A folding drone's front right motor sits at the end of this arm, which swings 132° by hand about an upright 4 mm steel sleeve. With the sleeve's axis as z and x along the arm, the motor's axis is at x = 111, y = 1.1. Its 23 mm base sits at z = 8.3 on four M2 screws on a 12 mm circle, and its 24 mm bell turns from z = 12.0 up. A cover closes the underside at z = 2.8, with screw points at x = 34, 86 and 120. It also carries a landing leg under the motor, at x = 110; the aircraft weighs 500 g. Fixed walls stop the swing at both ends, 7.35 mm from the hinge axis at z = 2.8. A sprung cam, 10.6 mm across with two opposite ridges 1.05 mm high, presses on the knuckle at z = 8.3 with 25 to 30 N and must hold the arm at each end. The cam does not turn: its ridges lie along the folded arm's y, and the arm opens anticlockwise, seen from above. A fixed pad, 6.6 mm across, carries the knuckle's hub at z = -0.1. Thrust is 4.5 N upward, and the motor's reaction 0.06 N·m. Three 1.2 mm leads and two of 0.8 mm run inside to the hinge. Outdoor use; 50,000 a year.

Thrust puts 4.5 N × 103 mm = 0.46 N·m on the bar where it leaves the knuckle. A hollow section, open below, with a 1.6 mm deck, 1.2 mm walls and a middle rib has about 24 mm³ there, so the stress is near 20 MPa. Glass-filled nylon carries that, and one moulding forms bearing, channel and motor seat.

Landing loads the bar more. The aircraft's whole weight on this leg, 4.9 N × 102 mm = 0.50 N·m, gives 21 MPa. A hard landing at three times the weight gives about 63 MPa, against some 100 MPa for moist glass-filled nylon. Round the hub the load crowds into the deck and the rib, so a drop test must show that the knuckle holds too.

Further out the deck rises to a ridge at z = 13, which adds depth for little mass. The open underside lets a two-plate mould form the whole inside, with 1.5° of draft on the outer walls.

The knuckle's bore is 4.1 mm. Four notches take the cam's two ridges, folded and open. Each lies 0.3 mm past its stop, so the cam rests on a flank and pushes the arm against the wall. The deck is 0.3 mm thicker under them.

The motor sits in a shallow pod whose rim ends 0.7 mm below the bell. Slots in its floor pass cooling air and the leads.

CAD program (build123d, mm):

```python
"""Front right arm."""

import math
from functools import cache
from build123d import *

WALL = 1.2
DRAFT = 1.5
RIB_DRAFT = 0.6
FILLET, ROOT_FILLET = WALL / 2, WALL / 4  # inside corners between walls, and at the foot of the pod's rim
BIG, SMALL = 2.0, 1.7  # thread-forming screws
PILOT = {BIG: 1.6, SMALL: 1.35}
BOSS_D = {BIG: 4.0, SMALL: 3.6}
ARM_W, ARM_PART, ARM_ROOT, ARM_RIDGE, RIDGE_W = 12.4, 2.8, 8.3, 13, 3.2
ARM_DECK = 1.6
KNUCKLE_R, HUB_D = 7.3, 6.6
POD_R, POD_TOP, POD_BORE, POD_CHAMFER, RAMP_L = 12.9, 11.3, 23.4, 0.4, 18.4
SLOT_W, SLOT_TOP = 6.6, 10.2
ARM_SCREW_XS = (34, 86)
SPINE_X = 20
WIRE_GATE_W = 5
POD_VENT_R, POD_VENT_L, POD_VENT_W = 8.7, 6, 2.4
LEG_SCREW_X = 9
ARMS = {  # hinge and angle of the right arm; crank: the bar's offset from the hinge; neck: where its two sides reach the bar; stop: where the walls that stop it begin
    "front": dict(hinge=(-29, 35), z=46.2, angle=0, length=111, crank=1.1, neck=(28, 28), swing=132, stop=8.6, gate=190, step=[(10.8, 7.3), (17.8, 2.5), (22.6, -0.7), (33.6, -4.6)]),
    "rear": dict(hinge=(61, 22.5), z=8.2, angle=176.7, length=112, crank=7.6, neck=(22, 16), swing=108, stop=6.5, gate=212, step=[(17, 13.8), (19, 9.6), (21, 5.5), (23, 1.4)]),
}
PIN_D = 4
PIN_PLAY = 0.1
CAM_D = 10.6
LOBE_H = 1.05
LOBE_TIP = 0.6
LOBE_R = 3.2
LOBE_FLANK = 50
NOTCH_PAST, NOTCH_PAD = 0.3, 0.3  # each notch lies so far beyond its stop, so that the cam presses the arm home; the deck is so much thicker there
BASE_PCD = 12
OUTSIDE = 1


def tan(degrees):
    return math.tan(math.radians(degrees))


def polar(r, degrees, origin=(0, 0)):
    return origin[0] + r * math.cos(math.radians(degrees)), origin[1] + r * math.sin(math.radians(degrees))


def outline(points, grow=0):
    """A flat face through corners (x, y) or (x, y, radius), grown by so much all round."""
    with BuildSketch() as sketch:
        corners = [p[:2] for p in points]
        clockwise = sum(a[0] * b[1] - a[1] * b[0] for a, b in zip(corners, corners[1:] + corners[:1])) < 0
        Polygon(*(corners[::-1] if clockwise else corners), align=None)
        for x, y, radius in (p for p in points if len(p) > 2 and p[2]):
            fillet(sketch.vertices().sort_by_distance((x, y, 0))[0], radius)
        if grow:
            offset(amount=grow, kind=Kind.INTERSECTION)
    return sketch.sketch


def oblong(x, y, length, width, radius=0):
    return outline([(x + i * length / 2, y + j * width / 2, radius) for i, j in ((-1, -1), (1, -1), (1, 1), (-1, 1))])


def slab(face, z0, z1, taper=0):
    """The face at height z0, drawn out to z1. Its sides lean in by taper degrees, or out if that is negative."""
    with BuildPart() as part:
        extrude(Pos(0, 0, z0) * face, abs(z1 - z0), dir=(0, 0, z1 - z0))
        if taper:
            draft([f for f in part.faces() if abs(f.normal_at().Z) < 0.5], Plane.XY.offset(z0), taper if z1 > z0 else -taper)
    return part.part


def post(x, y, z0, z1, d, taper=0):
    """A round post, d across at z0."""
    with BuildPart(Plane((x, y, z0), z_dir=(0, 0, z1 - z0))) as part:
        height, standing = abs(z1 - z0), (Align.CENTER, Align.CENTER, Align.MIN)
        Cone(d / 2, d / 2 - height * tan(taper), height, align=standing) if taper else Cylinder(d / 2, height, align=standing)
    return part.part


def turned(profile):
    """The profile (r, z) turned about the z axis."""
    with BuildPart() as part:
        revolve(Plane.XZ * outline(profile), Axis.Z)
    return part.part


def along(plane, face, start, end):
    """The face, drawn on that plane, from one offset to the other."""
    with BuildPart() as part:
        extrude(plane.offset(start) * face, end - start, dir=plane.z_dir)
    return part.part


def creases(shape, z0, z1, kind=OUTSIDE):
    """A solid's sharp outside or inside corners, as far as their middles lie between two levels."""
    normals = {}
    for face in shape.faces():
        for edge in face.edges():
            if z0 - 0.01 < (edge @ 0.5).Z < z1 + 0.01:
                normals.setdefault(edge, []).append(face.normal_at(edge @ 0.5))
    return [edge for edge, (first, *others) in normals.items() if others and kind * first.cross(others[0]).dot(edge % 0.5) > 0.2]


def rounded(shape, z0, z1, radius=FILLET):
    """The solid, with its outside corners between two levels rounded. Taken out of a piece, a rounded room leaves fillets between its walls."""
    with BuildPart() as part:
        add(shape)
        fillet(creases(part.part, z0, z1), radius)
    return part.part


def boss(x, y, tip, root, screw):
    return post(x, y, tip, root, BOSS_D[screw], -RIB_DRAFT)


def pilot(x, y, tip, depth, screw):
    """The hole that a screw forms its thread in; depth is negative downward."""
    return post(x, y, tip, tip + depth, PILOT[screw] + 0.05, RIB_DRAFT)


def hand(kind, side):
    """1 if that arm is as drawn, -1 if it is the mirrored one."""
    return side if kind == "front" else -side


def neck_angles(kind):
    """The directions of the neck's inner and outer side, which touch the knuckle."""
    arm = ARMS[kind]
    return [math.degrees(math.atan2(y, x) - way * math.asin(KNUCKLE_R / math.hypot(x, y)))
            for way, x in zip((-1, 1), arm["neck"]) for y in [arm["crank"] + way * ARM_W / 2]]


def arm_plan(kind, inset=0):
    arm, (inner, outer) = ARMS[kind], neck_angles(kind)
    low, high = arm["crank"] - ARM_W / 2, arm["crank"] + ARM_W / 2
    pod = arm["length"] - math.sqrt(POD_R ** 2 - ARM_W ** 2 / 4)
    with BuildSketch() as sketch:
        with BuildLine():
            ThreePointArc(polar(KNUCKLE_R, outer + 90), (-KNUCKLE_R, 0), polar(KNUCKLE_R, inner - 90))
            Polyline(polar(KNUCKLE_R, inner - 90), (arm["neck"][0], low), (pod, low))
            ThreePointArc((pod, low), (arm["length"] + POD_R, arm["crank"]), (pod, high))
            Polyline((pod, high), *([(arm["neck"][1], high)] if outer > 1 else []), polar(KNUCKLE_R, outer + 90))
        make_face()
        if inset:
            offset(amount=-inset, kind=Kind.INTERSECTION)
    return sketch.sketch


def roof(kind, inset=0):
    """The bar's ridge between two facets, from the step at the root to the ramp at the pod."""
    arm = ARMS[kind]
    y, end = arm["crank"], arm["length"] - RAMP_L
    half = ARM_W / 2 - (ARM_ROOT - ARM_PART) * tan(DRAFT)
    foot = ARM_ROOT - (ARM_DECK + 1) * inset / WALL
    section = [(half - inset * 1.1, foot), *([(half - inset * 1.1, ARM_ROOT - inset * 0.3)] if inset else []), (RIDGE_W / 2 - inset * 0.45, ARM_RIDGE - inset)]
    step = [(x + inset * 2, v) for x, v in arm["step"]]
    (x0, y0), (x1, y1) = step[0], step[-1]
    with BuildPart() as part:
        add(along(Plane.YZ, outline([(y + v, z) for v, z in section] + [(y - v, z) for v, z in reversed(section)]), 0, arm["length"] - POD_R + 1.5 - inset * 2.5))
        with BuildSketch(Plane.XY.offset(ARM_ROOT - 3)) as lower:
            with BuildLine():
                curve = Spline((x0 - 2, y0 + 1.6), *step, (x1 + 3, y1 - 1))
                Polyline(curve @ 1, (x1 + 3, y1 - 3), (-5, y1 - 3), (-5, y0 + 1.6), curve @ 0)
            make_face()
        extrude(amount=10, dir=(0.12, 0.12, 1), mode=Mode.SUBTRACT)
        add(along(Plane.XZ, outline([(end - 1 - inset / 2, ARM_RIDGE + 0.9 - inset), (end + 9 - inset / 2, ARM_RIDGE - 8.1 - inset), (end + 9, ARM_RIDGE + 1)]), -20, 20), mode=Mode.SUBTRACT)
    return part.part


def motor_screws(kind):
    return [polar(BASE_PCD / 2, 45 + 90 * k, (ARMS[kind]["length"], ARMS[kind]["crank"])) for k in range(4)]


def wire_slot(kind):
    """The motor's leads drop through it, under the pod's rim."""
    return slab(oblong(ARMS[kind]["length"] - POD_R + 1.8, ARMS[kind]["crank"], 4.6, SLOT_W), SLOT_TOP, ARM_PART - 1, -3)


def pod_vents(kind, angles, z0, z1):
    """Air passes through the motor, the pod's deck and the cover."""
    return [Pos(ARMS[kind]["length"], ARMS[kind]["crank"]) * Rot(0, 0, angle) * slab(oblong(POD_VENT_R, 0, POD_VENT_W, POD_VENT_L, 1), z0, z1) for angle in angles]


def wire_gate(kind):
    """The leads leave the knuckle through it."""
    return Rot(0, 0, ARMS[kind]["gate"]) * slab(oblong(KNUCKLE_R, 0, 5, WIRE_GATE_W), ARM_ROOT - ARM_DECK, ARM_PART - 1, -3)


def lobe(length):
    """A ridge under z = 0, from LOBE_R outward along +x, and longer by so much at each end."""
    tip, half = LOBE_TIP / 2, LOBE_TIP / 2 + LOBE_H / tan(LOBE_FLANK)
    return along(Plane.YZ, outline([(-half, 0), (-tip, -LOBE_H), (tip, -LOBE_H), (half, 0)]), LOBE_R - length, CAM_D / 2 - 0.15 + length)


def arm_rooms(kind):
    """The hollows under the knuckle's deck, the bar's deck and the ridge, on both sides of a rib that carries the root and round the hub."""
    y, deck, pad = ARMS[kind]["crank"], ARM_ROOT - ARM_DECK, KNUCKLE_R - WALL / 2
    line = [(0, 0, 0), (SPINE_X, y, 10), (ARM_SCREW_XS[0], y, 0)]
    spine = slab(outline([(u, v - WALL / 2, r) for u, v, r in line] + [(u, v + WALL / 2, r) for u, v, r in reversed(line)]), ARM_PART - 1, ARM_RIDGE, -RIB_DRAFT)
    with BuildSketch() as plan:
        add(arm_plan(kind, WALL))
        fillet(plan.vertices().filter_by_position(Axis.X, KNUCKLE_R, ARMS[kind]["length"]), WALL)
    room = lambda top: rounded(slab(plan.sketch, ARM_PART, top, DRAFT) - [spine, arm_hub()], top, top)
    knuckle = slab(oblong(pad - KNUCKLE_R, 0, 2 * KNUCKLE_R, 4 * KNUCKLE_R), 0, ARM_ROOT)
    return [room(deck - NOTCH_PAD) & knuckle, room(deck) - knuckle, rounded(roof(kind, WALL), ARM_ROOT - WALL, ARM_RIDGE) - spine]


def arm_hub():
    return Rot(0, 0, 180) * post(0, 0, -0.1, ARM_ROOT - ARM_DECK + 0.5, HUB_D - 0.2, -1)


@cache
def arm_shell(kind):
    arm = ARMS[kind]
    x, y, deck, rim = arm["length"], arm["crank"], ARM_ROOT - ARM_DECK, POD_R - (ARM_ROOT - ARM_PART) * tan(DRAFT) - 0.01
    detents = [(90 - hand(kind, 1) * arm["angle"] - swing + turn, past) for swing, past in ((0, NOTCH_PAST), (arm["swing"], -NOTCH_PAST)) for turn in (0, 180)]
    with BuildPart() as shell:
        add(slab(arm_plan(kind), ARM_PART, ARM_ROOT, DRAFT))
        add([roof(kind), Pos(x, y) * turned([(0, ARM_ROOT), (rim, ARM_ROOT), (rim - 0.05, POD_TOP - POD_CHAMFER), (rim - 0.05 - POD_CHAMFER, POD_TOP), (0, POD_TOP)])])
        add(arm_rooms(kind), mode=Mode.SUBTRACT)
        add(rounded(post(x, y, ARM_ROOT, POD_TOP + 1, POD_BORE), ARM_ROOT, ARM_ROOT, ROOT_FILLET), mode=Mode.SUBTRACT)
        # Knuckle: hub, bore, detent notches
        add(arm_hub())
        bore = (PIN_D + PIN_PLAY) / 2
        add(turned([(0, -0.1), (bore + 0.3, -0.1), (bore, 0.2), (bore, ARM_ROOT), (0, ARM_ROOT)]), mode=Mode.SUBTRACT)
        add([Rot(0, 0, angle) * Pos(0, past, ARM_ROOT) * lobe(0.2) for angle, past in detents], mode=Mode.SUBTRACT)
        # Bosses for the cover; holes for the motor's screws, shaft and leads
        add([boss(at, y, ARM_PART, ARM_RIDGE - 1, SMALL) for at in ARM_SCREW_XS])
        add([pilot(at, y, ARM_PART, 7, SMALL) for at in ARM_SCREW_XS], mode=Mode.SUBTRACT)
        if kind == "front":
            at = x + LEG_SCREW_X
            add([boss(at, y, ARM_PART, deck + 0.5, SMALL), slab(oblong(at + 2, y, 2.4, 2), ARM_PART, deck + 0.5, -RIB_DRAFT)])
            add(pilot(at, y, ARM_PART, 4.6, SMALL), mode=Mode.SUBTRACT)
        add([post(*at, deck, ARM_ROOT, 2.2) for at in motor_screws(kind)] + [post(x, y, deck, ARM_ROOT, 6)], mode=Mode.SUBTRACT)
        add([wire_slot(kind), wire_gate(kind), *pod_vents(kind, (-90, 90) if kind == "front" else (-90, 0, 90), deck, ARM_ROOT)], mode=Mode.SUBTRACT)
    return shell.part


result = arm_shell('front')
```
